Under the valve, filter and hose couplings at the back of a spraying robot, drips of dilute spray must be caught and led to the right, past the side of the battery tub at y = 212. Datum: the upright sheet they are mounted on is x = 0, rearward positive; z = 0 is the deck's top; y = 0 is the middle, right positive.

The fittings span y = -85 to 81 and their joints lie within x = 35. Their lowest point is z = 6. The sheet has M4 nuts at y = -90, 80 and 190, z = 14. From y = 208 a skirt's foot lies at z = 0, and you must pass under it.

The battery door is pulled out below. Its top edge, within y = ±130, travels rearward and up at 23 degrees and crosses x = 50 at z = -2.3. The load is only water. Five a year.

The door leaves an awkward space. Near the sheet there is depth for a channel, but farther out the floor has to climb at 23 degrees. Add a fall to one side, and folded metal would need several welded corners. For five a year I print it in nylon powder, open side up, and paint it to seal the pores.

It reaches 50 mm out and runs from y = -104 to 225, so it starts beyond the last fitting and ends 13 mm outside the tub. The left end is closed and the right end open. The outer half of the floor rises with the door's path and clears it by about 1.6 mm, which still leaves a lip about 4 mm high inside. Past y = 206 the walls are cut down to z = -1 to slip under the skirt. That cut starts 2 mm before the skirt's foot does. If both started at y = 208, there would be no gap sideways, and a coat of paint is enough to make the two rub.

The floor falls only 3.5 mm over its length, about 0.6 degrees. On ground that leans left it will hold water until the robot stands level. Walls are 2 mm, and three lugs take the screws. The back only lies against the sheet, and through a dry joint what runs down the sheet could creep behind it and drip onto the battery door. So it gets a bead of neutral-cure silicone sealant along the back's top edge and round the lugs when it is screwed on. To take the gutter off, you cut the bead, and it needs a new one when it goes back.

The part in CadQuery (millimetres):

```python
"""Gutter. x and y are the brief's; z is measured from the ground, so the deck's top lies at z = 384."""

import math

import cadquery as cq

RIGHT = (0, 1, 0)
CLEAR = {3: 3.4, 4: 4.5, 5: 5.5, 6: 6.6, 8: 9}  # clearance holes by thread
TUB_TOP = 358
DOOR_RISE = 23  # the battery door comes off at this angle, under the gutter
RAIL = 20
DECK_T = 6
DECK_Z = TUB_TOP + RAIL + DECK_T
SKIRT_HALF = 236
SKIRT_FOOT = 26
GUTTER_LEFT, GUTTER_RIGHT, GUTTER_W, GUTTER_WALL, GUTTER_FLOOR, GUTTER_FALL, GUTTER_RIM = -104, 225, 50, 2, 373, 3.5, 389
GUTTER_LIP, GUTTER_BACK, GUTTER_SCREW_Z, GUTTER_SCREW_Y, GUTTER_LUG = 5.5, 393, 398, (-90, 80, 190), 14
SUPPORT_Y = 164
SUPPORT_W = 84
BED_HALF = SUPPORT_Y + SUPPORT_W / 2
DOOR_WAY = cq.Vector(math.cos(math.radians(DOOR_RISE)), 0, math.sin(math.radians(DOOR_RISE)))


def gutter_form(wall=0):
    """The gutter's outside, or with a wall its inside. Its floor rises toward the rear, to let the battery door pass."""
    floor, left = GUTTER_FLOOR + wall, GUTTER_LEFT + wall
    above_door = (
        cq.Workplane(cq.Plane((GUTTER_W, 0, GUTTER_RIM - GUTTER_LIP), DOOR_WAY, DOOR_WAY.cross(cq.Vector(RIGHT))))
        .workplane(offset=wall)
        .rect(3 * GUTTER_W, 3 * GUTTER_RIGHT)
        .extrude(GUTTER_W)
    )
    return (
        cq.Workplane("YZ")
        .workplane(offset=wall)
        .polyline([(left, floor), (GUTTER_RIGHT, floor - GUTTER_FALL), (GUTTER_RIGHT, GUTTER_RIM), (left, GUTTER_RIM)])
        .close()
        .extrude(GUTTER_W - 2 * wall)
        .intersect(above_door)
    )


# the spout passes under the side skirt's foot; the cut starts 2 mm before it
skirt_way = cq.Workplane(origin=(0, SKIRT_HALF - SKIRT_FOOT - 4, DECK_Z - 1)).box(
    GUTTER_W, SKIRT_FOOT, GUTTER_RIM, centered=False
)

# the back lies on the upright sheet, with sealant along its top edge and round the lugs
back = (
    cq.Workplane("YZ")
    .moveTo(GUTTER_LEFT, GUTTER_RIM)
    .rect(BED_HALF - GUTTER_LEFT, GUTTER_BACK - GUTTER_RIM, centered=False)
    .extrude(GUTTER_WALL)
)
lugs = (
    cq.Workplane("YZ")
    .pushPoints([(y, GUTTER_SCREW_Z) for y in GUTTER_SCREW_Y])
    .circle(GUTTER_LUG / 2)
    .extrude(GUTTER_WALL)
)
screw_holes = (
    cq.Workplane("YZ")
    .pushPoints([(y, GUTTER_SCREW_Z) for y in GUTTER_SCREW_Y])
    .circle(CLEAR[4] / 2)
    .extrude(GUTTER_WALL)
)

# Hangs under valve, filter and couplings, and falls to its open right end, outside the tub
result = (
    gutter_form()
    .cut(gutter_form(GUTTER_WALL))
    .cut(skirt_way)
    .union(back.union(lugs).cut(screw_holes))
)
```
